Each motor of a UAV stands on one of these parts, which closes the top or bottom of a box-shaped pod at the arm's end.

Datum: rotor axis, on the face under the motor; x runs outward along the arm.
- Motor: 85 mm in diameter, four M4 threads 7 mm deep on a 36 mm circle, screwed from inside the pod.
- Pod walls: flat, at y = ±23, with holes for M3 screws at x = ±22, 3.5 mm below the face.
- The motor's leads and their plug, 13.2 x 5.4 mm, pass through on the arm side, in a rubber grommet for an 18 x 8 mm slot in 3 mm sheet.
- Leads cross the pod from 8.8 mm below the face.
- Load: 115 N along the axis, twice one rotor's peak pull, and 2.4 N m of torque, with vibration.
- Cooling air should reach the motor's centre. Low mass matters, as it sits at the arm's tip. 1,200 a year.

The walls need threads in this part's edges, while the motor and grommet want a thin floor. One thickness can't serve both, so I mill a pocketed plate from 6061 flat bar, 60 x 46 x 7 mm.

Two crossing pockets, 35 x 42 and 57 x 28 mm, leave a 3 mm floor with solid corners. The corners are 9 mm deep behind the edge, enough for blind M3 holes of about 7.5 mm. The pocket corners have a 3.2 mm radius for the cutter.

The screws at y = ±12.7 are 8.3 mm from the pocket's side. Half of 115 N there bends the floor by 57.5 x 8.3 = 480 N mm. Over (35 - 9) x 3² / 6 = 39 mm³ that is 12 MPa.

A 22 mm hole in the middle lets air through. The lead slot is 23.5 mm from the axis, clear of both hole and screws. Anodising protects it from rain.

The model, in FreeCAD:

```python
"""Motor plate."""

import math
import FreeCAD as App
import Part
from FreeCAD import Vector

DOWN = Vector(0, 0, -1)
CORNERS = [(1, 1), (-1, 1), (-1, -1), (1, -1)]
PITCH = {2.5: 0.45, 3: 0.5, 4: 0.7, 5: 0.8, 6: 1, 8: 1.25}
CORE = {2.5: 2.05, 3: 2.5, 4: 3.3, 5: 4.2, 6: 5, 8: 6.8}
CLEAR = {2.5: 2.9, 3: 3.4, 4: 4.5, 6: 6.6, 8: 8.5}


def sin(degrees):
    return math.sin(math.radians(degrees))


def cos(degrees):
    return math.cos(math.radians(degrees))


def four(x, y):
    return [(sx * x, sy * y) for sx, sy in CORNERS]


POD_W = 46
EDGE_R = 1
PLATE_L, PLATE_T, PLATE_FLOOR, PLATE_SCREW_X, PLATE_VENT = 60, 7, 3, 22, 22
PLATE_POCKETS, LEAD_X, LEAD_SLOT = [(35, 42), (57, 28)], -23.5, (18, 8)  # the slot's grommet passes the motor's plug
MOTOR_PCD = 36
MOTOR_HOLES = four(MOTOR_PCD / 2 * cos(45), MOTOR_PCD / 2 * sin(45))


def rounded_block(length, width, radius, top, height):
    """A block centred on the z axis, with its upright edges rounded."""
    block = Part.makeBox(length, width, height, Vector(-length / 2, -width / 2, top - height))
    upright = [e for e in block.Edges if abs(e.tangentAt(e.FirstParameter).z) > 0.5]
    return block.makeFillet(radius, upright)


def drilled(bores):
    """The room that these holes take. A blind thread has two pitches of core hole under it."""
    rooms = []
    for at, along, d, depth in bores:
        core, floor = CORE[d] / 2, depth + 2 * PITCH[d]
        thread = Part.makeCylinder(d / 2, depth + 1, at - along, along)
        core_hole = Part.makeCylinder(core, floor, at, along)
        tip = Part.makeCone(core, 0, 0.6 * core, at + along * floor, along)
        rooms.append(thread.multiFuse([core_hole, tip]).removeSplitter())
    return rooms


PLATE_HOLES = [(Vector(x, y, -PLATE_T / 2), Vector(0, -math.copysign(1, y), 0), 3, 5.8) for x, y in four(PLATE_SCREW_X, POD_W / 2)]


def plate_pocket():
    first, second = [rounded_block(*size, 3.2, -PLATE_FLOOR, PLATE_T) for size in PLATE_POCKETS]
    return first.fuse(second).removeSplitter()


def lead_slot():
    r = LEAD_SLOT[1] / 2
    y = LEAD_SLOT[0] / 2 - r
    a, b = Vector(LEAD_X + r, -y, -PLATE_T), Vector(LEAD_X + r, y, -PLATE_T)
    c, d = Vector(LEAD_X - r, y, -PLATE_T), Vector(LEAD_X - r, -y, -PLATE_T)
    outline = Part.Wire([
        Part.LineSegment(a, b).toShape(),
        Part.Arc(b, Vector(LEAD_X, y + r, -PLATE_T), c).toShape(),
        Part.LineSegment(c, d).toShape(),
        Part.Arc(d, Vector(LEAD_X, -y - r, -PLATE_T), a).toShape(),
    ])
    return Part.Face(outline).extrude(Vector(0, 0, PLATE_T))


part = rounded_block(PLATE_L, POD_W, EDGE_R, 0, PLATE_T)
part = part.cut(Part.makeCylinder(PLATE_VENT / 2, PLATE_T, Vector(0, 0, 0), DOWN))
for x, y in MOTOR_HOLES:
    part = part.cut(Part.makeCylinder(CLEAR[4] / 2, PLATE_T, Vector(x, y, 0), DOWN))
part = part.cut(lead_slot())
part = part.cut(plate_pocket())
for room in drilled(PLATE_HOLES):
    part = part.cut(room)

result = part.removeSplitter()
Part.show(result)
```
